Please design the top of a plug-in blower module. Heights are from the bay floor; x is from the module's centre and y from the front face, in mm.

Behind the faceplate, the outside is 127 wide. Its top is at 35 as far as y = 128, and at 25.5 from there to the rear end at y = 136. The blower's lid reaches 33.5, with a 77 mm inlet centred at (5.5, 63). It draws up to 28 l/s, and a 12 mm finger must not get in.

The faceplate's back is at y = 1. It has slots 8.6 × 1.6 at x = -55.5 and -9.5, height 34.5, and 3.3 rivet holes at x = 12.5 and 50.5, height 28.5. It passes on part of a 150 N pull.

Two standoffs with 4.4 spigots and 6.2 heads, 120°, come up at (-47, 110.5) and (57, 103), and must end flush. The tray's rear wall stands at y = 135 to 136 and ends at 24.5, except for a tongue 30 wide and 1 high at x = 33, which needs propping against a forward push. We make 50,000 a year.

I stamp the cover from 1 mm galvanised coil. That leaves 0.5 mm over the blower's lid.

The grille is 80 mm across, a little wider than the inlet. Four rings at 8.1 mm pitch leave gaps of 6.8 mm at most, which stop the finger. Ribs of 1.6 mm are wide enough to punch, and about 76% stays open. Six spokes run from the centre to the rim, and six short ones stiffen the outermost gap.

At the front, a lip 50 mm wide folds down behind the faceplate to take the two rivets. Beside it the top sheet butts on the plate. Two 8 mm tabs pass through the slots straight and are then bent up, so they hold the left side without more rivets.

The standoff holes are countersunk, so their riveted heads end flush. At the rear the sheet steps down to a shelf on the tray's wall. A notch 30.6 mm wide there catches the tongue after 0.3 mm.

CAD program (FreeCAD, mm):

```python
"""Cover. The tabs go through the faceplate straight, and are then bent up against it."""

import FreeCAD as App
import Part
from FreeCAD import Vector
import math

SHEET, BEND_R = 1, 1
BODY_W, BODY_D, BODY_H = 127, 128, 35
BODY_FRONT = 2 * SHEET + BEND_R
NOSE_END = 136
NOSE_HIGH = 25.5
CORNER_R = 1.5
TAB_X, TAB_W, TAB_TOP = (-55.5, -9.5), 8, 37.5
TAB_BEND_R, TAB_OFF, TAB_CORNER_R, TAB_PLAY = 0.8, 0.2, 1.5, 0.3
AXIS_X, AXIS_Y = 5.5, 63
GRILLE_R, GRILLE_RINGS, RING_PITCH, RIB, SPOKES = 40, 4, 8.1, 1.6, 6
RIVET_HOLE = 3.3
RIVET_CONE = 120
RIVET_X, RIVET_Z, RIVET_EDGE = (12.5, 50.5), 28.5, 6
LIP_X, LIP_W, LIP_Z = sum(RIVET_X) / 2, RIVET_X[1] - RIVET_X[0] + 2 * RIVET_EDGE, RIVET_Z - RIVET_EDGE  # the cover's riveted lip
SHOULDERS = [(-BODY_W / 2, LIP_X - LIP_W / 2 - 2 * SHEET), (LIP_X + LIP_W / 2 + 2 * SHEET, BODY_W / 2)]  # beside it, the cover butts on the faceplate
POSTS, POST_HEAD = [(-47, 110.5), (57, 103)], 6.2
POST_HOLE = 4.5
PLUG_X = 33
LEAN_W = 30  # over the plug, the rear wall leans on a notch in the cover
MID, TOP_MID = SHEET / 2, BODY_H - SHEET / 2
COVER_LINE = [(BODY_FRONT, TOP_MID), (BODY_D - MID, TOP_MID), (BODY_D - MID, NOSE_HIGH - MID), (NOSE_END, NOSE_HIGH - MID)]
LIP_LINE = [(BODY_FRONT + SHEET, TOP_MID), (SHEET + MID, TOP_MID), (SHEET + MID, LIP_Z)]
TAB_LINE = [(BODY_FRONT, TOP_MID), (-MID - TAB_OFF, TOP_MID), (-MID - TAB_OFF, TAB_TOP)]
TAB_FLAT_END = TAB_BEND_R - TAB_OFF - math.pi / 2 * (TAB_BEND_R + MID) - (TAB_TOP - BODY_H - TAB_BEND_R)


def rounded(shape, middles, radius):
    """Shape with a fillet on the edges that have these middles."""
    edges = [
        min(shape.Edges, key=lambda edge: edge.CenterOfMass.distanceToPoint(middle))
        for middle in middles
    ]
    return shape.makeFillet(radius, edges)


def folded(points, x, width, radius=BEND_R):
    """Folded sheet from its middle line in (y, z), centred on x."""
    normals = []
    for (y0, z0), (y1, z1) in zip(points, points[1:]):
        length = math.hypot(y1 - y0, z1 - z0)
        normals.append(((z0 - z1) / length, (y1 - y0) / length))

    sides, bends = [], []
    for side in (MID, -MID):
        # all bends are square
        corners = []
        for (y, z), (ay, az), (by, bz) in zip(points[1:-1], normals, normals[1:]):
            corner = (y + side * (ay + by), z + side * (az + bz))
            corners.append(corner)
            bends.append((corner, radius + MID - side * (ay * bz - az * by)))
        start, end = [
            (y + side * ny, z + side * nz)
            for (y, z), (ny, nz) in ((points[0], normals[0]), (points[-1], normals[-1]))
        ]
        sides.append([start, *corners, end])

    outline = [Vector(x - width / 2, y, z) for y, z in sides[0] + sides[1][::-1]]
    sheet = Part.Face(Part.makePolygon(outline + outline[:1])).extrude(Vector(width, 0, 0))
    for (y, z), r in bends:
        sheet = rounded(sheet, [Vector(x, y, z)], r)
    return sheet


def grille():
    windows = Part.makeCylinder(GRILLE_R, SHEET)
    for ring in range(GRILLE_RINGS, 0, -1):
        outer = Part.makeCylinder(ring * RING_PITCH + RIB / 2, SHEET)
        inner = Part.makeCylinder(ring * RING_PITCH - RIB / 2, SHEET)
        windows = windows.cut(outer.cut(inner))
    # every other spoke only crosses the outermost ring of windows
    spoke_end = (GRILLE_RINGS + 1) * RING_PITCH
    for i in range(2 * SPOKES):
        spoke_start = GRILLE_RINGS * RING_PITCH if i % 2 else 0
        spoke = Part.makeBox(spoke_end - spoke_start, RIB, SHEET, Vector(spoke_start, -RIB / 2, 0))
        spoke.rotate(Vector(0, 0, 0), Vector(0, 0, 1), i * 180 / SPOKES)
        windows = windows.cut(spoke)
    return windows


tabs_bent = True

cover = folded(COVER_LINE, 0, BODY_W)
lip_corners = [Vector(LIP_X + side * LIP_W / 2, SHEET + MID, LIP_Z) for side in (-1, 1)]
cover = cover.fuse(rounded(folded(LIP_LINE, LIP_X, LIP_W), lip_corners, CORNER_R))
for x0, x1 in SHOULDERS:
    cover = cover.fuse(Part.makeBox(x1 - x0, BODY_FRONT, SHEET, Vector(x0, SHEET, BODY_H - SHEET)))
for x in TAB_X:
    if tabs_bent:
        tab = folded(TAB_LINE, x, TAB_W, TAB_BEND_R)
        tab_y, tab_z = -MID - TAB_OFF, TAB_TOP
    else:
        tab = Part.makeBox(
            TAB_W, BODY_FRONT - TAB_FLAT_END, SHEET,
            Vector(x - TAB_W / 2, TAB_FLAT_END, BODY_H - SHEET),
        )
        tab_y, tab_z = TAB_FLAT_END, TOP_MID
    tab_corners = [Vector(x + side * TAB_W / 2, tab_y, tab_z) for side in (-1, 1)]
    cover = cover.fuse(rounded(tab, tab_corners, TAB_CORNER_R))
cover = cover.removeSplitter()

cover = cover.cut(grille().translated(Vector(AXIS_X, AXIS_Y, BODY_H - SHEET)))
notch_w, notch_d = LEAN_W + 2 * TAB_PLAY, 2 * (SHEET + TAB_PLAY)
cover = cover.cut(
    Part.makeBox(
        notch_w, notch_d, SHEET,
        Vector(PLUG_X - notch_w / 2, NOSE_END - notch_d / 2, NOSE_HIGH - SHEET),
    )
)
cone_h = POST_HEAD / 2 / math.tan(math.radians(RIVET_CONE / 2))
for x, y in POSTS:
    top, down = Vector(x, y, BODY_H), Vector(0, 0, -1)
    cover = cover.cut(Part.makeCylinder(POST_HOLE / 2, SHEET, top, down))
    cover = cover.cut(Part.makeCone(POST_HEAD / 2, 0, cone_h, top, down))
for x in RIVET_X:
    cover = cover.cut(
        Part.makeCylinder(RIVET_HOLE / 2, 2 * SHEET, Vector(x, 0, RIVET_Z), Vector(0, 1, 0))
    )

result = cover.removeSplitter()
Part.show(result)
```
